Six posts hold the two centre plates of a quadcopter frame 28 mm apart, face to face. I need 6,000 a year.

Measure from the post's axis and its lower end. Each plate is 2.5 mm thick with a 3.2 mm hole on the axis. An M3 × 10 button screw comes through each plate, so it reaches 7.5 mm into the post, and is tightened to 0.8 N m with threadlocker. At two of the posts a battery strap passes through a slot whose edge is 3.5 mm from the axis. At two others a 5 mm screwdriver must pass with its centre 6 mm from the axis. The frame vibrates and works outdoors, and every gram counts.

Strap and driver both limit the post to a radius of 3.5 mm, so I use 6 mm round bar. Aluminium 6061-T6 keeps it light and takes an M3 thread directly. It is sawn, turned to 28 mm, drilled and tapped from each end, then anodised.

The screw at 0.8 N m pulls about 0.8 / (0.2 × 0.003) = 1,330 N. The end face, between the 0.3 mm chamfers at its rim and at the thread's mouth, has π × (2.7² − 1.8²) = 12.7 mm². That gives 105 MPa, against a yield of about 240.

The threads are 9 mm deep for 7.5 mm of screw, so the screw clamps the plate before it runs out of thread. The drillings go 11 mm deep and leave 6 mm solid in the middle.

CAD program (CadQuery, mm):

```python
"""Standoff. Stands on z = 0, and is tapped M3 from both ends."""

import cadquery as cq

PLATE_GAP = 28
THREAD_D, THREAD_PITCH = 3, 0.5
STANDOFF_D = 6
STANDOFF_CHAMFER = 0.3
STANDOFF_THREAD_L, STANDOFF_DRILL_L = 9, 11

standoff = (
    cq.Workplane("XY")
    .circle(STANDOFF_D / 2)
    .extrude(PLATE_GAP)
    .edges("%CIRCLE")
    .chamfer(STANDOFF_CHAMFER)
)
for end in (">Z", "<Z"):
    standoff = (
        standoff.faces(end)
        .workplane(origin=(0, 0, 0))
        .cskHole(THREAD_D, THREAD_D + 2 * STANDOFF_CHAMFER, 90, depth=STANDOFF_THREAD_L)
        .faces(end)
        .workplane(origin=(0, 0, 0))
        .hole(THREAD_D - THREAD_PITCH, depth=STANDOFF_DRILL_L)
    )

result = standoff
```
